Inside a robot's base, thirteen cables and tubes pass through a round rubber holder, 43 mm across and 15 mm long. It must be gripped at 42 mm. A cap takes one half of it; we need the fixed half, which also ties the bundle to the housing.

Datum is the bundle's axis. The joint plane with the cap goes through it. The cap has ears 8 mm thick with 4.5 mm holes 28.5 mm to either side, halfway along the holder. The iron wall behind is flat, 31 mm from the axis, with M4 threads in line with those holes.

Beyond this point the bundle twists 170° either way as the robot turns, and none of that may reach the plugs above. The space is dry and closed. 300 pieces a year, please, and the grip must not depend on the fitter's feel.

The grip has to be the same on every robot, so the cap and this half meet metal to metal and the bore alone sets the squeeze: a half round of 42 mm for the 43 mm holder.

The piece is a plain block, 66 mm wide and 31 mm deep, which fills the distance from joint plane to wall. That lets two long M4 screws pass through cap and block into the iron, so the same pair closes the clamp and fastens it. The 4.5 mm holes leave 5.25 mm of metal beside the bore, and 10 mm remain behind it.

Everything but those two holes is one outline. Laser cutting it from 15 mm aluminium plate gives the half bore and the full grip length in one step. The cross holes are then drilled in a jig. In a dry space 6061-T6 needs no coating.

The part in CadQuery (millimetres):

```python
"""Base clamp."""

import math
import cadquery as cq

CLEARANCE = {3: 3.4, 4: 4.5, 5: 5.5, 6: 6.6, 8: 9, 10: 11, 12: 13.5, 16: 18}
BOX_FRONT = -150
BASE_CLAMP_AT = (-181, 0)
CLAMP_BORE, CLAMP_LONG, CLAMP_HALF, CLAMP_SCREWS = 42, 15, 33, (28.5, -28.5)
CORNER = 1

BASE_CLAMP_DEEP = BOX_FRONT - BASE_CLAMP_AT[0]
CLAMP_HOLES = [(x, CLAMP_LONG / 2) for x in CLAMP_SCREWS]

# The bore meets the joint face in a rounded lip, with a short flat tangent to both
r = CLAMP_BORE / 2
lip = r + CORNER
lean = 2 * math.atan(CORNER / lip)
middle = (lean + math.pi / 2) / 2
bore_x, bore_y = r * math.cos(lean), r * math.sin(lean)
flat_x, flat_y = lip - CORNER * math.cos(lean), CORNER - CORNER * math.sin(lean)
round_x, round_y = lip - CORNER * math.cos(middle), CORNER - CORNER * math.sin(middle)

half = (
    cq.Workplane("XY")
    .moveTo(-CLAMP_HALF, 0)
    .lineTo(-lip, 0)
    .threePointArc((-round_x, round_y), (-flat_x, flat_y))
    .lineTo(-bore_x, bore_y)
    .threePointArc((0, r), (bore_x, bore_y))
    .lineTo(flat_x, flat_y)
    .threePointArc((round_x, round_y), (lip, 0))
    .lineTo(CLAMP_HALF, 0)
    .lineTo(CLAMP_HALF, BASE_CLAMP_DEEP)
    .lineTo(-CLAMP_HALF, BASE_CLAMP_DEEP)
    .close()
    .extrude(CLAMP_LONG)
    .edges("|Z and (<X or >X)")
    .fillet(CORNER)
)

holes = (
    cq.Workplane("XZ")
    .pushPoints(CLAMP_HOLES)
    .circle(CLEARANCE[4] / 2)
    .extrude(-BASE_CLAMP_DEEP)
)

result = half.cut(holes)
```
